Design the gear that takes the drive off a small motor in a steering servo. All heights are from the motor's front face. The shaft is 1.5 mm across and ends at 3.1 mm; a bearing boss, 5 mm across, rises to 1.1 mm around it.

It drives a 52-tooth wheel at 5.2:1: module 0.3, 20 degrees, profile shift -0.4, centre distance 9.3 mm. That wheel's teeth lie between 1.7 and 2.9 mm and can float up by 0.2 mm. The gear turns in a fixed pocket 4.5 mm across with its ceiling at 3.4 mm.

Stall torque is 0.012 N m, free speed 9,700 rpm on 6 V, in grease. It must not slip on the shaft, and nothing may stand beyond the shaft's end. Quantity: 50,000 a year.

A ratio of 5.2 against 52 teeth gives 10 teeth. So few would be undercut, so I shift the profile by +0.4, which also keeps the centre distance at 9.3 mm. The tips are topped by 0.2 module to leave a usable land, and the outside comes to 3.72 mm.

The bore is 1.48 mm, a 0.02 mm press on the shaft. Between bore and tooth root only 0.5 mm of steel remains. Case-hardening would take up much of that wall and leave it brittle under the press fit, so I use toughened 42CrMo4, hard enough for a tooth force of 0.012 / 0.0015 = 8 N.

The gear is 1.8 mm long. Flush with the shaft's end, it clears the boss by 0.2 mm and covers the wheel's teeth over their whole float.

It is turned, reamed and hobbed right through, with no shoulder in the hob's way.

CAD program (OpenSCAD, mm):

```openscad
// Motor pinion, drawn upside down: z = 0 is flush with the shaft's end, 3.1 mm above the motor's front face, and z runs toward the motor. The bore's lead-in faces the motor.

$fn = 96;
eps = 0.01;

BREAK = 0.15;

gear_module = 0.3;
teeth = 10;
shift = 0.4;
topping = 0.2;
thinning = 0.035;
angle = 20;

MOTOR_PINION_FACE = 1.8;
MOTOR_PINION_BORE = 1.48;

tip_r = gear_module * (teeth / 2 + 1 + shift - topping);
pitch_r = gear_module * teeth / 2;
base_r = pitch_r * cos(angle);
root_r = pitch_r - gear_module * (1.25 - shift);
outer_r = tip_r + 0.1 * gear_module;
first_r = max(base_r, root_r);

// Half a tooth's angle at the base circle, in degrees
at_base = (gear_module * (PI / 2 + 2 * shift * tan(angle)) - thinning) / (2 * pitch_r) * 180 / PI
    + tan(angle) * 180 / PI - angle;

flank_steps = 16;

// A point at radius r: side = -1 and 1 are the gap's flanks, values between them lie across the gap
function flank(r, side) =
    let (roll = acos(min(base_r / r, 1)),
         turn = side * (180 / teeth - at_base + tan(roll) * 180 / PI - roll))
    [r * cos(turn), r * sin(turn)];

function flank_r(k) = first_r + (outer_r - first_r) * pow(k / flank_steps, 1.5);

// The gaps that a hob cuts: involute flanks, one tooth on +x. The root fillets are left out
module tooth_gaps() {
    for (i = [0:teeth - 1])
        rotate((i + 0.5) * 360 / teeth)
            polygon([
                for (k = [0:flank_steps]) flank(flank_r(k), -1),
                for (side = [-0.75:0.25:0.75]) flank(outer_r, side),
                for (k = [flank_steps:-1:0]) flank(flank_r(k), 1),
                for (side = [1:-0.25:-1]) flank(root_r, side)
            ]);
}

// A through bore from the top down, with a lead-in at the top.
function bore_outline(d, length, lead = BREAK) =
    [[d / 2 + lead, length], [d / 2, length - lead], [d / 2, 0]];

difference() {
    rotate_extrude()
        polygon(concat(
            [[tip_r, 0], [tip_r, MOTOR_PINION_FACE]],
            bore_outline(MOTOR_PINION_BORE, MOTOR_PINION_FACE)
        ));
    translate([0, 0, -eps])
        linear_extrude(MOTOR_PINION_FACE + 2 * eps)
            tooth_gaps();
}
```
